One 45° click of a hand knob has to turn a filter wheel by 120°. This gear sits on the knob's shaft and drives the wheel's pinion. 300 a year.

- Pinion: 30 teeth, module 1, 20° pressure angle, 5 mm wide, its axis 55 mm from the shaft's.
- Shaft: steel, with a knurl 8.08 mm across and 4.5 mm long above a 12 mm head.
- Travel: three settings over 90°. A fixed 3 mm pin, 25 mm from the shaft's axis, reaches 3.1 mm down into the gear's space. It should stop the gear 0.5° past each end setting, so that the detent decides where the knob rests.
- Torque: up to 120 N mm by hand.
- Room: 8 mm of height between the filter wheel and a plate above, with the pinion's teeth from 2.5 to 7.5 mm. A cabinet wall stands 42.8 mm from the axis.
- It works in a camera's dark chamber, dry, at 5 to 40 °C.

The ratio of 120 to 45 asks for 30 x 120 / 45 = 80 teeth. At module 1 that fits the 55 mm between the axes: 40 + 15. The tips reach 41 mm and clear the cabinet wall by 1.8 mm.

Blank and bore are milled from 6061 sheet, and the teeth are then hobbed. The slot is milled last, in a fixture that locates the gear by a tooth gap, so that a tooth lies in line with the slot's middle within 0.2°. Left to chance, it could be half a tooth pitch or 2.25° off, and the stop, with 0.5° to spare, would catch the gear before an end setting. Last, the gear is anodised black for the dark chamber. The load is light: at most 120 / 40 = 3 N at the teeth. They are cut 0.1 mm thin, so that small errors in the axes don't jam them.

The gear is 5 mm thick, as wide as the pinion, and leaves 0.5 mm to the plate above. Its 8 mm bore is pressed on the shaft's knurl.

A curved slot, 4 mm wide at 25 mm radius, takes the stop pin. The slot's centre line spans 88.7°. With the pin's play at both ends this gives 91° of travel: 90° and 0.5° past each end. At the stop the pin takes 120 / 25 = 4.8 N.

CAD program (build123d, mm):

```python
"""Drive gear at its first setting: the stop pin stands on +x, the pinion on +y. z = 0 is the gear's underside, 2.5 mm above the filter wheel."""

from math import acos, cos, degrees, pi, radians, sin, tan
from build123d import *

SIDES = (-1, 1)
CLICK = 45
MODULE = 1
GEAR_TEETH = 80
GEAR_THICK = 5
BACKLASH = 0.1
BORE = 8
STOP_R = 25
STOP_D = 3
STOP_SLOT = 4
OVERTRAVEL = 0.5
UP = (0, 0, 1)


def spur(teeth):
    """Involute teeth of 20 degrees, the first on +x."""
    pitch, pressure = MODULE * teeth / 2, radians(20)
    base, root, tip = pitch * cos(pressure), pitch - 1.25 * MODULE, pitch + MODULE

    def flank(r, side, middle):
        roll = acos(min(base / r, 1))
        angle = middle + side * ((pi * MODULE / 2 - BACKLASH) / (2 * pitch) + tan(pressure) - pressure - tan(roll) + roll)
        return r * cos(angle), r * sin(angle)

    with BuildSketch() as wheel:
        with BuildLine():
            for k in range(teeth):
                middle, after = 2 * pi * k / teeth, 2 * pi * (k + 1) / teeth
                for side in SIDES:
                    ThreePointArc([flank(r, side, middle) for r in (root, pitch, tip)])
                Line(flank(tip, -1, middle), flank(tip, 1, middle))
                Line(flank(root, 1, middle), flank(root, -1, after))
        make_face()
    return wheel.sketch


def stop_slot():
    spare = degrees((STOP_SLOT - STOP_D) / 2 / STOP_R) - OVERTRAVEL
    with BuildSketch() as slot:
        with BuildLine(mode=Mode.PRIVATE):
            arc = CenterArc((0, 0), STOP_R, spare - 2 * CLICK, 2 * CLICK - 2 * spare)
        SlotArc(arc, STOP_SLOT)
    return slot.sketch


with BuildPart() as gear:
    extrude(spur(GEAR_TEETH), GEAR_THICK, UP)
    Hole(BORE / 2)
    extrude(stop_slot(), GEAR_THICK, UP, mode=Mode.SUBTRACT)

result = gear.part
```
